Design the driven wheel of a small rubber-tracked robot. Distances are from the body's side wall, outward.

The steel shaft is 5.4 mm across and 3.7 mm over two flats. It ends at 6.5 mm and is tapped M2.5. An M2.5 x 20 screw clamps the wheel through a flanged collar: 6 mm across, 10 mm long in all, flange 8 x 1 mm, outer face at 20 mm.

The track's middle runs at 13.5 mm. Its band is 18 mm wide and lies on a 52 mm diameter. Inside it has teeth 3 mm high and 2.8 mm wide, 6.5 mm long at the root and 2.5 mm at the tip. Their pitch is 10.54 mm, measured 1 mm outside the band's inner face. The teeth must both guide and drive the track.

Torque reaches 0.08 N m at stall, and the wheel carries up to 5 N. Keep within 30 mm of the wall. Quantity: 6,000 a year, for indoor use.

Six thousand a year justifies a mould, and ABS carries these loads: at stall the shaft's flats press on the socket with about 6 MPa.

- **Drive.** A groove 3.2 mm wide and deep takes the teeth. Eight bars cross it, one for every two teeth: 2π x 27/8 = 21.2 mm against 21.1 mm. They are 3 mm high and taper from 2.2 to 1.2 mm, to slip between the teeth. Four slides form them; with two, bars 45 degrees off the pull would catch.
- **Shaft.** The socket is 0.05 mm tight, with a lead-in, and stops on the shaft's end. A 3.5 mm web is left there for the collar to press on. The hub's recess stays 0.3 mm clear of the flange, so the screw always squeezes the web.
- **Body.** The boss ends 0.3 mm from the wall. Fourteen 1.9 mm spokes on a 2.2 mm web join hub and rim. The gate is sunk 0.5 mm into the boss's end, so its stub can't rub. Notches across the rim and a slot in the hub engage nothing.

CAD program (CadQuery, mm):

```python
"""Wheel. The drive wheel: a push fit on the TT shaft, 5.4 across and 3.7 over its flats

z is the axle and points outward; z = 0 is the middle of the rim, 13.5 from the side wall.
TRACK_X and BOX_X are measured from the robot's middle.
"""

import math
import cadquery as cq

BOTH = (1, -1)
DRAFT = 1  # degrees, on all mouldings
PIN_DRAFT = 0.6  # in their bores
SLOPE, PIN_SLOPE = (math.tan(math.radians(angle)) for angle in (DRAFT, PIN_DRAFT))
TRACK_X = 63.5  # middle of each track
SHEET = 2.5
BODY_W = 100
BOX_T = 18.8
BOX_X = BODY_W / 2 - SHEET - BOX_T  # inner face of each gearbox
SHAFT_D = 5.4
SHAFT_FLATS = 3.7
SHAFT_OUT = 9
SHAFT_END = BOX_T + SHAFT_OUT
WHEEL_D, WHEEL_W, RIM_BORE, WEB = 52, 15, 43, 2.2
ROOT_R, SMALL_ROOT_R = 1, 0.5  # in the inside corners
RIM_EDGE, HUB_EDGE = 0.6, 0.7
GROOVE_W, GROOVE_FLOOR_W, GROOVE_DEPTH = 3.2, 2.6, 3.2  # its flanks are nearly square, so that a side load doesn't lift the track
BARS, BAR_H, BAR_ROOT, BAR_TIP, BAR_EDGE = 8, 3, 2.2, 1.2, 0.3  # down in the drive wheel's groove, they push the track's teeth
NOTCHES, NOTCH_W, NOTCH_FLOOR_W, NOTCH_DEPTH, NOTCH_R = 8, 4.8, 3.6, 2, 0.7
SPOKES, SPOKE_T, SPOKE_AT_HUB, SPOKE_AT_RIM, SPOKE_BLEND = 14, 1.9, 6, 3.8, 4
POCKET_NOSE, POCKET_CORNER, LEDGE = 1.4, 1.3, 0.2  # the pockets between the spokes are round at the hub, and end in the blends of hub and rim
HUB_D, HUB_BORE, HUB_TIP, HUB_BACK = 17.5, 13, 12, WHEEL_W / 2
HUB_SLOT_W, HUB_SLOT_DEPTH = 4, 3.5
BOSS_D = 10  # inside the hub; the drive wheel's reaches in to the wall
END_PLAY = 0.3  # from the boss to the wall, and from the hub's recess to the collar's flange
BOSS_END = TRACK_X - BODY_W / 2 - END_PLAY
SOCKET_Z, SOCKET_PRESS = BOX_X + SHAFT_END - TRACK_X, 0.05  # the drive wheel is pushed on until the shaft's end stops here
LEAD_IN = 0.5
GATE_RECESS_W = 3
GATE_RECESS_DEPTH = 0.5
COLLAR_LONG = 20
COLLAR_SHORT = 10
SHORT_BORE = 2.7
COLLAR_D = 6
FLANGE_T = 1
WHEEL_BORE = COLLAR_D + 0.15
RECESS_Z = BODY_W / 2 + COLLAR_LONG - FLANGE_T - END_PLAY - TRACK_X  # floor of the hub's recess
SEAT_Z = RECESS_Z + END_PLAY + FLANGE_T - COLLAR_SHORT  # the short collar's end bears here; its flange stays clear, so that the screw squeezes the hub


def flatted(diameter, flats, z):
    """A round with two flats, which face along y."""
    r, y = diameter / 2, flats / 2
    x = math.sqrt(r**2 - y**2)
    return (
        cq.Workplane("XY", origin=(0, 0, z))
        .moveTo(-x, -y)
        .lineTo(x, -y)
        .threePointArc((r, 0), (x, y))
        .lineTo(-x, y)
        .threePointArc((-r, 0), (-x, -y))
        .close()
    )


def ring(tool, count, radius=0, start_angle=0):
    """Copies of a solid, turned around the axle."""
    shape = tool.val()
    return (
        cq.Workplane("XY")
        .polarArray(radius, start_angle, 360, count)
        .eachpoint(lambda loc: shape.moved(loc))
    )


def spoke_pocket():
    """The room between two spokes, on the y axis, from the back up to the web; all its corners are rounded."""
    depth, angle = HUB_TIP - WEB / 2, math.pi / SPOKES
    apex = (SPOKE_T / 2 - HUB_TIP * SLOPE) / math.sin(angle)
    far = [(s * WHEEL_D * math.sin(angle), apex + WHEEL_D * math.cos(angle)) for s in BOTH]
    mouth = (
        cq.Sketch()
        .polygon([(0, apex), *far, (0, apex)])
        .circle(RIM_BORE / 2 + depth * SLOPE, mode="i")
        .reset()
        .vertices("<Y")
        .fillet(POCKET_NOSE + depth * SLOPE)
        .reset()
        .vertices(">Y")
        .fillet(POCKET_CORNER + depth * SLOPE)
        .reset()
    )
    return (
        cq.Workplane("XY", origin=(0, 0, -HUB_TIP))
        .placeSketch(mouth)
        .extrude(depth, taper=DRAFT)
        .faces(">Z")
        .edges()
        .fillet(ROOT_R)
    )


def rim_notch():
    """One notch, on the x axis, from the rim's back up to the groove; it narrows by its draft."""
    sections = []
    for z in (-WHEEL_W / 2, -GROOVE_FLOOR_W / 4):
        inset = (z + WHEEL_W / 2) * SLOPE
        floor = (WHEEL_D / 2 - NOTCH_DEPTH + inset, NOTCH_FLOOR_W / 2 - inset)
        mouth = (WHEEL_D / 2 + 0.5 + inset, NOTCH_W / 2 - inset)
        points = [*[(x, -y) for x, y in (floor, mouth)], mouth, floor]
        section = cq.Sketch().polygon([*points, points[0]]).vertices("<X").fillet(NOTCH_R).reset()
        sections.append(section.moved(cq.Location((0, 0, z))))
    return cq.Workplane("XY").placeSketch(*sections).loft(ruled=True)


def wheel_body(boss_end):
    """Rim, spokes and hub, without a bore."""
    r, half, rim = WHEEL_D / 2, WHEEL_W / 2, RIM_BORE / 2 + LEDGE
    hub, recess, boss, floor = HUB_D / 2, HUB_BORE / 2, BOSS_D / 2, RECESS_Z - WEB
    lean = lambda height: height * SLOPE
    # Each side, from the hub: the spokes slope down to the rim, and the rim runs over its land into the groove. Points are (radius, height, rounding).
    side = [(rim, SPOKE_AT_RIM, ROOT_R), (rim + lean(half - SPOKE_AT_RIM), half, RIM_EDGE), (r - lean(half), half, RIM_EDGE),
            (r, GROOVE_W / 2, 0), (r - GROOVE_DEPTH, GROOVE_FLOOR_W / 2, SMALL_ROOT_R)]
    outline = [
        (0, RECESS_Z, 0), (recess, RECESS_Z, ROOT_R), (recess + lean(HUB_TIP - RECESS_Z), HUB_TIP, HUB_EDGE), (hub - lean(HUB_TIP), HUB_TIP, HUB_EDGE),
        (hub - lean(SPOKE_AT_HUB), SPOKE_AT_HUB, SPOKE_BLEND), *side, *[(x, -z, radius) for x, z, radius in reversed(side)],
        (hub - lean(SPOKE_AT_HUB), -SPOKE_AT_HUB, ROOT_R), (hub - lean(HUB_BACK), -HUB_BACK, 0), (recess + lean(HUB_BACK + floor), -HUB_BACK, 0),
        (recess, floor, HUB_EDGE), (boss, floor, HUB_EDGE), (boss - lean(boss_end + floor), -boss_end, 0), (0, -boss_end, 0),
    ]
    points = [(x, z) for x, z, _ in reversed(outline)]
    section = cq.Sketch().polygon([*points, points[0]])
    for x, z, radius in outline:
        if radius:
            section = section.reset().vertices(cq.selectors.NearestToPointSelector((x, z, 0))).fillet(radius)
    wheel = cq.Workplane("XZ").placeSketch(section.reset()).revolve(360, (0, 0, 0), (0, 1, 0))

    pocket, notch = spoke_pocket(), rim_notch()
    for turn in (0, 180):  # from both sides: pockets that leave the spokes on a web, and notches across the lands
        wheel = wheel.cut(ring(pocket.rotate((0, 0, 0), (0, 1, 0), turn), SPOKES))
        wheel = wheel.cut(ring(notch.rotate((0, 0, 0), (0, 1, 0), turn), NOTCHES, start_angle=180 / NOTCHES))

    # slot in the hub's tip
    slot = cq.Workplane("YX", origin=(hub, 0, HUB_TIP)).rect(HUB_SLOT_W, 6).extrude(HUB_SLOT_DEPTH, taper=2 * DRAFT)
    return wheel.cut(slot)


def collar_bore(z, depth):
    """A drafted bore for a collar, with a lead-in; it opens upward at z."""
    mouth = WHEEL_BORE / 2 + depth * PIN_SLOPE
    return (
        cq.Workplane("XZ")
        .polyline([(0, z), (0, z - depth), (WHEEL_BORE / 2, z - depth), (mouth, z - 0.3), (mouth + 0.3, z)])
        .close()
        .revolve(360, (0, 0, 0), (0, 1, 0))
    )


def drive_bars():
    """The bars across the groove, midway between the notches; they are rooted in its floor and flanks."""
    foot = BAR_ROOT + (BAR_ROOT - BAR_TIP) * SMALL_ROOT_R / BAR_H
    points = [(-SMALL_ROOT_R, -foot / 2), (BAR_H, -BAR_TIP / 2), (BAR_H, BAR_TIP / 2), (-SMALL_ROOT_R, foot / 2)]
    section = cq.Sketch().polygon([*points, points[0]]).vertices(">X").fillet(BAR_EDGE).reset()
    bar = cq.Workplane("XY").placeSketch(section).extrude(GROOVE_W / 2, both=True)
    return ring(bar, BARS, radius=WHEEL_D / 2 - GROOVE_DEPTH)


d, flats = SHAFT_D - SOCKET_PRESS, SHAFT_FLATS - SOCKET_PRESS
# recess for the gate
gate_recess = cq.Workplane("XY", origin=(0, 0, -BOSS_END)).box(
    GATE_RECESS_W, BOSS_D, GATE_RECESS_DEPTH, centered=(True, False, False)
)
screw_hole = cq.Workplane("XY").circle(SHORT_BORE / 2).extrude(WHEEL_W, both=True)
socket = flatted(d, flats, SOCKET_Z).extrude(-BOSS_END - SOCKET_Z)
mouth = flatted(d + 2 * LEAD_IN, flats + 2 * LEAD_IN, -BOSS_END).extrude(2 * LEAD_IN, taper=30)

result = (
    wheel_body(BOSS_END)
    .union(drive_bars())
    .cut(gate_recess)
    .cut(collar_bore(RECESS_Z, RECESS_Z - SEAT_Z))
    .cut(screw_hole)
    .cut(socket)
    .cut(mouth)
)
```
